The outer flange of a plastic strip reel is a 10 mm ABS sheet, 620 mm across, with large windows that begin 118 mm from the centre. From outside, only an 80 mm hub presses on it. On the inside it would meet nothing but the thin end of the drum, 130 mm inside and 140 mm outside diameter. Add a piece between drum and flange that backs the flange up.

The flanges are 39 mm apart and the drum is 34 mm long. Strip 27 mm wide is wound on the drum and must still lie freely. All joints are glued, and the reel with its strip weighs about 14 kg. We build ten a year.

The gap left by the drum fixes the thickness at 5 mm, a stock sheet. ABS bonds to the drum and flange with the same cement, and a laser cuts the ring in one pass.

An outside diameter of 200 mm makes the flange 15 mm thick in effect out to 100 mm radius. That is well beyond the drum and 18 mm short of the windows. The inside diameter is 120 mm, so the ring passes 5 mm inside the drum's bore and the drum's whole end has a seat.

The joint to the flange grows from the drum's 2,120 mm² to 20,100 mm². Beside the ring the winding space is still 34 mm, 7 mm more than the strip needs.

The model, in build123d:

```python
"""Reel ring."""

import math
from build123d import *

UP = (0, 0, 1)
DISC_D = 200
DISC_T = 5
REEL_CORE = 140


def outline(*corners):
    """A face through corners (a, b) or (a, b, radius)."""
    points, ends, edges = [Vector(c[0], c[1]) for c in corners], [], []
    for k, corner in enumerate(corners):
        p, r = points[k], corner[2] if len(corner) > 2 else 0
        a, b = (points[k - 1] - p).normalized(), (points[(k + 1) % len(points)] - p).normalized()
        half = math.acos(a.dot(b)) / 2
        ends.append((p + a * (r / math.tan(half)), p + (a + b).normalized() * (r / math.sin(half) - r), p + b * (r / math.tan(half))))
    for (start, middle, end), following in zip(ends, ends[1:] + ends[:1]):
        if (start - end).length > 1e-6:
            edges.append(Edge.make_three_point_arc(start, middle, end))
        if (following[0] - end).length > 1e-6:
            edges.append(Edge.make_line(end, following[0]))
    face = Face(Wire(edges))
    return face if face.normal_at().Z > 0 else -face


def turned(*corners, at=(0, 0, 0), way=UP, mode=Mode.ADD):
    """Revolves a half section (radius, length) about an axis."""
    frame = Plane(origin=at, z_dir=way)
    revolve(frame.location * Plane.XZ.location * outline(*corners), Axis(at, way), mode=mode)


def coil(d, wire, length):
    turned((d / 2 - wire, 0), (d / 2, 0), (d / 2, length), (d / 2 - wire, length))


with BuildPart() as ring:
    coil(DISC_D, (DISC_D - REEL_CORE) / 2 + 10, DISC_T)

result = ring.part
```
